The cutting motor of a robotic mower stands in a plastic cup, and a toothed guard hangs below it. This part lies between cup and guard. Positions count from the motor's axis.

- It must press the cup's floor, and a rubber lip between 26 and 33 mm radius, evenly against the motor. Four M4 x 12 screws do this, on a 19 mm radius at 45 degrees to the mower's length. They pass 4 mm of cup floor and have 8 mm of thread in the motor.
- It must hold the guard by four M4 x 8 screws on the same radius, midway between the others. The guard must come off without loosening the motor. Guard and washer take up 4.6 mm. Above each of these screws the cup's floor has a pocket, 5 mm wide and 1.3 mm deep, for a tip that comes through; the guard has 7.6 mm holes for the heads of the motor's screws.
- A 10 mm shaft turns in its middle.
- The mower standing on the guard's rim tilts it with 13 N m.
- Wet grass and hosing.
- 20,000 a year.

Plastic under four screw heads would bow between them and let the rubber lip leak. A flat steel disc spreads the force, and it also offers metal threads for the guard.

I blank it from 3 mm DC01, 66 mm across, so that it covers the lip to its 33 mm radius. At this thickness the guard's screws find about four turns of M4 thread, and the motor's screws still reach 5 mm into the motor. If the guard tips about the plate's edge, the farthest screw takes at most about 130 N, which is little for such a thread.

The same stroke pierces a 16 mm hole for the shaft, which leaves 3 mm all round, and four of 4.5 mm for the motor's screws. Four more holes are then made and tapped M4. More than 8 mm of steel stays between neighbouring holes. Zinc plating after tapping protects the cut edges too.

The part in CadQuery (millimetres):

```python
"""Motor plate. The motor's own screws draw it on the cup's floor and the bellows' lip, at 4 MPa; the disc guard is screwed to it, and comes off without opening a seal."""

import cadquery as cq

PLATE_Z, PLATE, PLATE_HOLE = 30, (66, 3), 16  # the steel plate between disc guard and motor cup
CUTTER_BOLT_R = 19


def motor_plate_blank():
    return (
        cq.Workplane("XY", origin=(0, 0, PLATE_Z))
        .circle(PLATE[0] / 2)
        .circle(PLATE_HOLE / 2)
        .polarArray(CUTTER_BOLT_R, 45, 360, 4)
        .circle(2.25)
        .extrude(PLATE[1])
    )


plate = (
    motor_plate_blank()
    .faces(">Z")
    .workplane(origin=(0, 0, 0))
    .polarArray(CUTTER_BOLT_R, 0, 360, 4)
    .hole(4)  # M4
)

result = plate
```
